Please design the pivot for a folding drone arm. The arm's tongue is 14 mm wide and turns on a bronze bush with an 8 mm bore. It sits in a fork whose cheeks have 8 mm bores, stand 14.4 mm apart and measure 26 mm over their outer faces. Those faces are flat around the bores, with room for a 14 mm circle and 4 mm of height on each side.

At the proof load the tongue pulls on the pivot with 5 kN, square to its axis, shared equally by the cheeks. The arm is folded by hand through 90°, a few times a day, in rain and powder. The pivot must stay put in flight, yet come out with hand tools from the two sides. Each aircraft has six, so 900 a year.

Bending decides the pin. Each cheek takes 2.5 kN, centred 10.1 mm from the middle, and the tongue's load spreads over 14 mm, so the moment is 2,500 × (10.1 − 3.5) = 16.5 N m. On a 7.97 mm shank that is about 330 MPa. Hardened 420 stainless carries this, resists wear in the bush and does not need plating.

The pin is turned with an allowance, broached, hardened, then ground to fit the 8 mm bores. One end has a 10.5 × 2.5 mm head with a 4 mm hexagon socket, so a key holds it still. The other end is tapped M5 for a screw whose head overlaps the cheek. Medium thread lock keeps this screw from working loose in flight, and still lets hand tools undo it.

Under the head the pin is 25.9 mm long, 0.1 less than the fork. The screw therefore nips the cheeks before it seats on the pin, and there is no end play.

A grinding wheel cannot reach into a sharp corner between shank and head. A radius of 0.2 mm left there would hold the head about 0.12 mm off the cheek, whose bore has no chamfer, and more than double the nip. The pin therefore has a relief groove under the head, 1 mm wide and 7.5 mm in diameter, turned before hardening. This leaves 4.8 mm of shank in that cheek, which bears on it with about 65 MPa at the proof load. It also moves the load slightly inward, so the bending sum above stays on the safe side.

The model, in FreeCAD:

```python
"""Hinge pin. Hardened and ground; it carries 5 kN at the fold's proof load of 150 N m. A key in its head holds it while its screw is tightened or undone."""

import math

import FreeCAD as App
import Part
from FreeCAD import Vector

PITCH = {2.5: 0.45, 3: 0.5, 4: 0.7, 5: 0.8, 6: 1, 8: 1.25}
PIN_D = 8
PIN_SPAN = 26
PIN_HEAD, PIN_KEY, PIN_NIP = (10.5, 2.5), (4, 3.5), 0.1  # the head; its hexagon socket; how far the screw draws the fork in before it meets the pin
PIN_GROOVE = (7.5, 1)  # diameter and width of the grinding wheel's relief under the head
Z = Vector(0, 0, 1)


def hole(body, d, at, along, depth):
    return body.cut(Part.makeCylinder(d / 2, depth, at, along))


def tapped(body, m, at, along, depth):
    """A blind thread, and the core hole that runs on below it."""
    body = hole(body, m, at, along, depth)
    return hole(body, m - PITCH[m], at, along, depth + 3 * PITCH[m])


def turned(points):
    """Revolves corners (diameter, z) about z."""
    corners = [Vector(d / 2, 0, z) for d, z in points]
    profile = Part.Face(Part.makePolygon(corners + corners[:1]))
    return profile.revolve(Vector(0, 0, 0), Z, 360)


def hex_socket(body, across, z, depth):
    r = across / 2 / math.cos(math.pi / 6)
    corners = [Vector(r * math.cos(i * math.pi / 3), r * math.sin(i * math.pi / 3), z) for i in range(6)]
    key = Part.Face(Part.makePolygon(corners + corners[:1]))
    return body.cut(key.extrude(Vector(0, 0, -depth)))


PIN_FIT, PIN_THREAD, PIN_L = PIN_D - 0.03, 7.5, PIN_SPAN - PIN_NIP
PIN_PILOT = (PIN_KEY[0] + 0.1, PIN_KEY[1] + 1)  # the broach's hole, with room for its chips
d = PIN_FIT
socket = True

head, high = PIN_HEAD
groove, wide = PIN_GROOVE
pin = turned([(0, high), (head - 1, high), (head, high - 0.5), (head, 0), (groove, 0), (groove, -wide), (d, -wide), (d, (d - PIN_D + 1) / 2 - PIN_L), (PIN_D - 1, -PIN_L), (0, -PIN_L)])
pin = tapped(pin, 5, Vector(0, 0, -PIN_L), Z, PIN_THREAD)
pin = hole(pin, PIN_PILOT[0], Vector(0, 0, high), -Z, PIN_PILOT[1])
if socket:
    pin = hex_socket(pin, PIN_KEY[0], high, PIN_KEY[1])

result = pin.removeSplitter()
Part.show(result)
```
